- Left foot of a small biped that leans from foot to foot. Datum: on the floor under the ankle's middle; x outward, y back, z up, mm. Ankle axis along y at z 22.
- Leg between its cheeks: 16 wide, y ±10.8, round end 15 below the axis. It rolls ±35°.
- Servo shaft at the rear: collar ends y 21.6, spline Ø4.8 to y 24.6. Horn: hub Ø7, one arm 2 thick from y 24.2, tip centre at 12.5, screw at 11.5 from the axis. The foot is slid on from below, then the horn fitted from behind.
- Front bearing: grooved steel pin 4 x 8, pressed into the foot, reaching 3.8 into the leg; 0.5 end play. It turns in a pivot block, hung on it before the foot is slid on; the leg's slot, open below, passes over the block, and a screw locks it there.
- The other foot mirrors this one about x −22.
- Load 3.9 N, up to 8 inside the ankle when standing alone. At 22° to the floor the outer edge must lift the ankle by at least 8.
- Horn torque up to 0.18 N m. Table tops, up to 50 °C.
- 40 a year.

The outline follows from the walk. Inwards the plate stops at 17.3 mm, which keeps 9.4 mm between the feet and still leaves 14.7 mm of flat sole, enough for a weight 8 mm inside the ankle. Outwards it reaches 33.5 mm. Tilted 22°, its rounded edge lifts the ankle by 30.9·sin 22° + 19.4·cos 22° + 2.6 − 22 = 10 mm, against the 8 asked.

It is printed in ABS. The 6 mm plate is hollow, with 1 mm ribs at 10 mm pitch between a 0.8 mm sole and a 1 mm top, because weight in a foot has to be lifted at every step.

Two 4 mm cheeks carry the leg. The front one is blind, with a boss and rib behind the pin. The rear one takes the horn in a recess of its shape, arm pointing down into the cheek's broad part. At stall the horn's screw radius sees 180 / 11.5 = 16 N. A groove upward from the axis lets the spline in as the foot slides on.

CAD program (FreeCAD, mm):

```python
"""Left foot."""

import math
import FreeCAD as App
import Part
from FreeCAD import Vector

ANKLE_Z = 22
PLAY = 0.2  # between printed pieces
HORN_PILOT, HORN_PILOT_DEPTH = 1.2, 4.5  # for 1.6 x 6 tapping screws
LEAD_IN = 0.4
CELL, SKIN = 10, 1  # thick pieces are hollow: pitch of their ribs, and thickness of ribs and skins
SERVO_UP = 6.8
COLLAR_H = 4
SPLINE_D = 4.8
SPLINE_H = 3
COLLAR_TOP = SERVO_UP + COLLAR_H
SPLINE_TOP = COLLAR_TOP + SPLINE_H
HUB_D = 7
HORN_ROOT_R = 3.3
HORN_TIP_R = 2
HORN_FACE = COLLAR_TOP + 2.6  # the arms' face toward the servo
HORN_PLAY = 0.15
CHEEK_HORN_SCREW = 11.5
SINGLE_HORN_TIP = 12.5
CHEEK_T, CHEEK_EDGE = 4, 1.5
CHEEK_OFF = COLLAR_TOP + 0.7  # ears' seat to the rear cheek
PIN_D = 4
PIN_L = 8
PIN_BOSS_D = 9
END_PLAY = 0.5
PIN_IN = 3.8  # length of pin in its pivot block
PIN_OUT = PIN_IN + END_PLAY
SHAFT_WAY = SPLINE_D + 0.4  # groove down which the spline enters the rear cheek
HORN_PAD_D, HORN_PAD_H = 4.8, 2.4  # behind the horn's screw
LINK_D = 21.6
LINK_END = 15
FOOT_T, FOOT_EDGE, FOOT_CORNER = 6, 2.6, 8
FOOT_OUTLINE = [(-6.5, -41), (18.5, -41), (33.5, -21), (33.5, 11), (18.5, 31.5), (-6.5, 31.5), (-17.3, 15.5), (-17.3, -25)]
FOOT_CHEEK_R, FOOT_CHEEK_TOE, FOOT_CHEEK_Y, FOOT_BLEND = 6.5, 17.5, -12.8, 2.5
SOLE_T, FOOT_RIM, FOOT_CELLS_X = 0.8, 1.8, 8  # skin under the cells, wall round them, and their middle
Y = Vector(0, 1, 0)
Z = Vector(0, 0, 1)


def block(xs, ys, zs):
    """A box between three pairs of limits."""
    return Part.makeBox(xs[1] - xs[0], ys[1] - ys[0], zs[1] - zs[0], Vector(xs[0], ys[0], zs[0]))


def both(size, middle=0):
    return middle - size / 2, middle + size / 2


def tangent(point, centre, radius, side):
    """Where a line from point touches a circle."""
    dx, dy = point[0] - centre[0], point[1] - centre[1]
    angle = math.atan2(dy, dx) + side * math.acos(radius / math.hypot(dx, dy))
    return centre[0] + radius * math.cos(angle), centre[1] + radius * math.sin(angle)


def sole(z, inset=0):
    """The foot's outline with round corners, at height z and moved inward by inset."""
    points = [Vector(x, y, z) for x, y in FOOT_OUTLINE]
    radius = FOOT_CORNER - inset
    arcs = []
    for i, corner in enumerate(points):
        before = (corner - points[i - 1]).normalize().cross(Z)  # outward normals of the two sides
        after = (points[(i + 1) % len(points)] - corner).normalize().cross(Z)
        middle = (before + after).normalize()
        centre = corner - middle * (FOOT_CORNER / middle.dot(before))
        arcs.append([centre + way * radius for way in (before, middle, after)])
    edges = []
    for i, arc in enumerate(arcs):
        edges.append(Part.Arc(*arc).toShape())
        edges.append(Part.makeLine(arc[2], arcs[(i + 1) % len(arcs)][0]))
    return Part.Face(Part.Wire(edges))


def cheek_side(y):
    """A cheek's outline in the plane at y."""
    x, z = tangent((FOOT_CHEEK_TOE, FOOT_T), (0, ANKLE_Z), FOOT_CHEEK_R, 1)
    shoulder = Vector(x, y, z)
    start = Vector(-FOOT_CHEEK_R, y, ANKLE_Z)
    lines = Part.makePolygon([start, Vector(-FOOT_CHEEK_R, y, FOOT_T), Vector(FOOT_CHEEK_TOE, y, FOOT_T), shoulder])
    arc = Part.Arc(shoulder, Vector(0, y, ANKLE_Z + FOOT_CHEEK_R), start).toShape()
    return Part.Face(Part.Wire(lines.Edges + [arc]))


def single_horn_seat(servo_y):
    # in a rear cheek: the horn's recess, its hub's bore, its screw's pilot, and the groove along which the spline comes in
    face, inside = servo_y + HORN_FACE, servo_y + CHEEK_OFF
    root, end = HORN_ROOT_R + HORN_PLAY, HORN_TIP_R + HORN_PLAY
    tip = ANKLE_Z - SINGLE_HORN_TIP
    left, right = Vector(-end, face, tip), Vector(end, face, tip)
    lines = Part.makePolygon([left, Vector(-root, face, ANKLE_Z), Vector(root, face, ANKLE_Z), right])
    arc = Part.Arc(right, Vector(0, face, tip - end), left).toShape()
    recess = Part.Face(Part.Wire(lines.Edges + [arc])).extrude(Y * CHEEK_T)
    bore = Part.makeCylinder(HUB_D / 2 + HORN_PLAY, CHEEK_T, Vector(0, inside, ANKLE_Z), Y)
    groove = block(both(SHAFT_WAY), (inside, servo_y + SPLINE_TOP + PLAY), (ANKLE_Z, ANKLE_Z + LINK_END))
    pilot = Part.makeCylinder(HORN_PILOT / 2, 2 * HORN_PILOT_DEPTH, Vector(0, face, ANKLE_Z - CHEEK_HORN_SCREW), -Y)
    return [recess, bore, groove, pilot]


def pin_hole(x, y, z):
    # blind, reamed hole for the pivot pin
    start = Vector(x, y, z)
    hole = Part.makeCylinder(PIN_D / 2, PIN_L - PIN_OUT, start, -Y)
    lead_in = Part.makeCone(PIN_D / 2 + LEAD_IN, PIN_D / 2, LEAD_IN, start, -Y)
    return [hole, lead_in]


rear = LINK_D / 2 + CHEEK_OFF
boss = -LINK_D / 2 - END_PLAY

foot = sole(0).extrude(Z * FOOT_T)
foot = foot.makeFillet(FOOT_EDGE, [e for e in foot.Edges if abs(e.CenterOfMass.z - FOOT_T / 2) > 1])

for y in (FOOT_CHEEK_Y, rear + CHEEK_T):
    side = cheek_side(y)
    cheek = side.extrude(-Y * CHEEK_T)
    rims = [e for e in cheek.Edges if e.BoundBox.YLength < CHEEK_T / 2 and e.CenterOfMass.z > FOOT_T + 1]
    cheek = cheek.makeFillet(CHEEK_EDGE, rims)
    foot = foot.fuse(cheek).removeSplitter()

    # the cheek's front blends into the plate
    x = -2 * FOOT_CHEEK_TOE
    front, top = y - CHEEK_T - FOOT_BLEND, FOOT_T + FOOT_BLEND
    toe, heel = Vector(x, front, FOOT_T), Vector(x, y - CHEEK_T, top)
    slope = FOOT_BLEND * math.sqrt(0.5)
    arc = Part.Arc(toe, Vector(x, front + slope, top - slope), heel).toShape()
    lines = Part.makePolygon([heel, Vector(x, y - CHEEK_T / 2, top), Vector(x, y - CHEEK_T / 2, FOOT_T), toe])
    blend = Part.Face(Part.Wire([arc] + lines.Edges)).extrude(Vector(4 * FOOT_CHEEK_TOE, 0, 0))
    blend = blend.common(side.extrude(-Y * (CHEEK_T + FOOT_BLEND)))
    foot = foot.fuse(blend).removeSplitter()

# ribs behind the pin and behind the horn's screw
ribs = [
    Part.makeCylinder(PIN_BOSS_D / 2, boss - FOOT_CHEEK_Y, Vector(0, FOOT_CHEEK_Y, ANKLE_Z), Y),
    block(both(PIN_BOSS_D), (FOOT_CHEEK_Y, boss), (FOOT_T, ANKLE_Z)),
    block(both(PIN_BOSS_D), (rear - HORN_PAD_H, rear), (FOOT_T, ANKLE_Z - CHEEK_HORN_SCREW + HORN_PAD_D / 2)),
]
for rib in ribs:
    foot = foot.fuse(rib).removeSplitter()
for hole in pin_hole(0, boss, ANKLE_Z) + single_horn_seat(LINK_D / 2):
    foot = foot.cut(hole)
foot = foot.removeSplitter()

# cells
cell_h = FOOT_T - SOLE_T - SKIN
hollow = sole(SOLE_T, FOOT_RIM).extrude(Z * cell_h)
for i in range(-2, 3):
    cell = block(both(CELL - SKIN, FOOT_CELLS_X + i * CELL), both(10 * CELL), (SOLE_T, SOLE_T + cell_h))
    foot = foot.cut(hollow.common(cell))

result = foot
Part.show(result)
```
